- Covers the belt drive on one side of a welding robot's forearm.
- Datum: centre of the forearm's root face; x forward, z up, y across.
- Joint: the beam's flat face at y = −87, with a 1 mm gasket. Its rim is a smooth curve through (x, z) = (300, −42), (220, −22), (145, −3), (92, −2), (58, −17), (32, −28), (6, −2), (6, 52), (44, 101), (100, 105), (170, 97), (270, 79), closed by an arc of R57 about (375, 0).
- M4 threads, 8 mm deep: (422, −20), (322, −39.5), (222, −16), (124, 6.5), (34, −21), (13, 58), (100, 98.5), (222, 81.5), (340, 59).
- Turning pulleys and screws inside reach y = −95.2.
- Knocks from workpieces, spatter, IP54. It should not catch on fixtures.
- 1,000 a year.

The cover is a shallow dish over 400 mm long with a free-form rim, and it must survive knocks. Sand-cast A356 gives that shape at 1,000 a year without a costly die. It is cast open side down, so it needs no separate core, then faced, drilled, counterbored and painted.

The roof's inside lies at y = −98.5, which leaves 3.3 mm over the turning screws. With a 3.5 mm roof the outside comes to y = −102. The side wall starts about 4 mm thick at the joint. The outer edge rolls inward by 7 mm toward the roof, so that it slides off a fixture.

Nine bosses, 11 to 13 mm across, run from joint to roof and carry the screws' clamping force straight to the gasket. The M4 heads sit in 8 mm counterbores, 5 mm below the roof's outer face. The screws stand only 6 to 7 mm from the rim, so the counterbores cut into the rolled edge. On that side the heads lie just 2 to 3 mm deep, behind a lip that thins to nothing. A flat workpiece still can't reach them, but the lip is sharp and weak: its edge must be broken by 0.3 mm before painting, so that it neither cuts a hand nor catches on a fixture.

CAD program (build123d, mm):

```python
"""Right cover."""

import math
from dataclasses import dataclass
from functools import cache
from itertools import accumulate, pairwise
from build123d import *

ROOT_X = 265  # J3 to the forearm's root face
FOREARM_LENGTH = 640 - ROOT_X  # root face to J5
X = Vector(1, 0, 0)
Y = Vector(0, 1, 0)


def across(axis, level):
    """The plane square to that axis; it is drawn on in (y, z), (x, z) or (x, y)."""
    return {"X": Plane.YZ.offset(level), "Y": Plane.XZ.offset(-level), "Z": Plane.XY.offset(level)}[axis]


def rounded(*corners):
    """A polygon of corners (u, v) or (u, v, radius)."""
    points, turns = [Vector(*c[:2]) for c in corners], []
    for k, (p, c) in enumerate(zip(points, corners)):
        back, on = (points[k - 1] - p).normalized(), (points[(k + 1) % len(points)] - p).normalized()
        half = math.radians(back.get_angle(on)) / 2
        turns.append([p + back * c[2] / math.tan(half), p + (back + on).normalized() * c[2] * (1 / math.sin(half) - 1), p + on * c[2] / math.tan(half)] if len(c) > 2 else [p])
    edges = []
    for turn, following in zip(turns, turns[1:] + turns[:1]):
        edges += [Edge.make_three_point_arc(*turn)] if len(turn) > 1 else []
        edges.append(Edge.make_line(turn[-1], following[0]))
    face = Face(Wire(edges))
    return face if face.normal_at().Z > 0 else -face


def half_section(*corners):
    """The outline (radius, z) of a round piece, to be revolved about Z."""
    return Plane.XZ * rounded(*corners)


def on(at, up, right):
    """A frame at a point: z along up, x along right."""
    return Plane(at, x_dir=right, z_dir=up).location


def lift(z):
    return Pos(0, 0, z)


def polar(r, degrees):
    return r * math.cos(math.radians(degrees)), r * math.sin(math.radians(degrees))


PITCH = {3: 0.5, 4: 0.7, 5: 0.8, 6: 1, 8: 1.25, 10: 1.5, 14: 2}  # ISO 261, coarse
CLEAR = {3: 3.4, 4: 4.5, 5: 5.5, 6: 6.6, 8: 9, 10: 11, 14: 15}  # ISO 273


@dataclass
class Holes:
    """Like holes that go down from a face. Tapped: d and depth are the thread's."""
    name: str
    face: Location
    spots: list
    d: float
    depth: float
    tapped: bool = False
    through: bool = True
    reamed: bool = False
    fine: float = 0  # pitch, if it isn't the coarse one
    sink: float = 0  # diameter of a counterbore that ends on the face
    over: float = 0  # height of the metal that the counterbore passes
    passage: float = 0  # the tap drill goes on to this depth

    @property
    def pitch(self):
        return self.fine or PITCH[self.d]

    @property
    def drill(self):
        return round(self.d - self.pitch + 0.01, 1) if self.tapped else self.d

    @property
    def drill_depth(self):
        return self.passage or self.depth + (3 * self.pitch if self.tapped and not self.through else 0)

    def places(self, z=0):
        return [self.face * Pos(u, v, z) for u, v in self.spots]

    def cutters(self):
        r, core = self.d / 2, self.drill / 2
        mouth = [(0, self.over + 0.5), (self.sink / 2, self.over + 0.5), (self.sink / 2, 0), (r, 0)] if self.sink else [(0, self.over + 0.5), (r, self.over + 0.5)]
        pilot = [(core, -self.depth), (core, -self.drill_depth)] if self.drill_depth > self.depth else []
        end = [(r, -self.depth - 0.5), (0, -self.depth - 0.5)] if self.through else [(r, -self.depth), *pilot, (0, -self.drill_depth - 0.6 * core)]
        hole = Solid.revolve(half_section(*mouth, *end), 360, Axis.Z)
        return [place * hole for place in self.places()]


def tapped(name, face, spots, d, depth, through=False, **more):
    return Holes(name, face, spots, d, depth, True, through, **more)


def machine(*features):
    """Cuts the features out of the part that is being built."""
    if features:
        add([cutter for feature in features for cutter in feature.cutters()], mode=Mode.SUBTRACT, clean=False)


BEAM_R = 57
BEAM_OUT = 87
COVER_OUT = 102
BEAM_DROP = 12  # the beams fall toward the wrist
BEAM_ROWS = ((300, -42, 168), (220, -22, 164), (145, -3, 171), (92, -2, 192), (58, -17, 212), (32, -28, 180), (6, -2, 90), (6, 52, 90), (44, 101, 13), (100, 105, -2), (170, 97, -9), (270, 79, -11))  # x, z, heading


@cache
def beam_outline(inset=0):
    """The side of a beam, and of its cover."""
    end = [Vector(FOREARM_LENGTH, 0) + Vector(polar(BEAM_R - inset, a - BEAM_DROP)) for a in (90, 0, -90)]
    points = [end[2], *[Vector(x, z) + Vector(polar(inset, heading - 90)) for x, z, heading in BEAM_ROWS], end[0]]
    headings = [Vector(polar(1, h)) for h in (180 - BEAM_DROP, *[row[2] for row in BEAM_ROWS], -BEAM_DROP)]
    steps = accumulate((math.dist(a[:2], b[:2]) for a, b in pairwise([(363, -56), *BEAM_ROWS, (387, 56)])), initial=0)
    return -Face(Wire([Edge.make_spline(points, headings, parameters=list(steps), scale=False), Edge.make_three_point_arc(*end)]))


GASKET = 1  # its screws squeeze it by a fifth; it is drawn as cut
COVER_SPOTS = [(422, -20), (322, -39.5), (222, -16), (124, 6.5), (34, -21), (13, 58), (100, 98.5), (222, 81.5), (340, 59)]
COVER_HOLES = [tapped("cover screws", on((0, side * BEAM_OUT, 0), Y * side, X), [(x, -side * z) for x, z in COVER_SPOTS], 4, 8) for side in (-1, 1)]
COVER_GRIP = 6  # from the beam to the screw heads


def cover_screw_holes(side):
    holes = COVER_HOLES[side > 0]
    return Holes("cover screws", holes.face * lift(COVER_GRIP), holes.spots, CLEAR[4], COVER_GRIP, sink=8, over=COVER_OUT - BEAM_OUT - COVER_GRIP)


@cache
def forearm_cover_bodies(side):
    """Its outside as cast, and the room in it."""
    def dish(rows):
        return Solid.make_loft([(across("Y", side * y) * beam_outline(inset)).outer_wire() for y, inset in rows])

    with BuildPart() as room:
        add(dish([(BEAM_OUT - 1, 4), (COVER_OUT - 3.5, 5.5)]))
        add([place * Solid.make_cone(5.6, 6.4, COVER_OUT - BEAM_OUT) for place in COVER_HOLES[side > 0].places(-3)], mode=Mode.SUBTRACT)
    return dish([(BEAM_OUT - 1, 0), (COVER_OUT - 12, 0.15), (COVER_OUT - 8, 0.4), (COVER_OUT - 4, 1.3), (COVER_OUT - 1, 3.8), (COVER_OUT, 7)]), room.part


side = -1

skin, room = forearm_cover_bodies(side)
with BuildPart() as cover:
    add(skin)
    add(room, mode=Mode.SUBTRACT)
    split(bisect_by=Plane((0, side * (BEAM_OUT + GASKET), 0), z_dir=Y * side))
    machine(cover_screw_holes(side))

result = cover.part
```
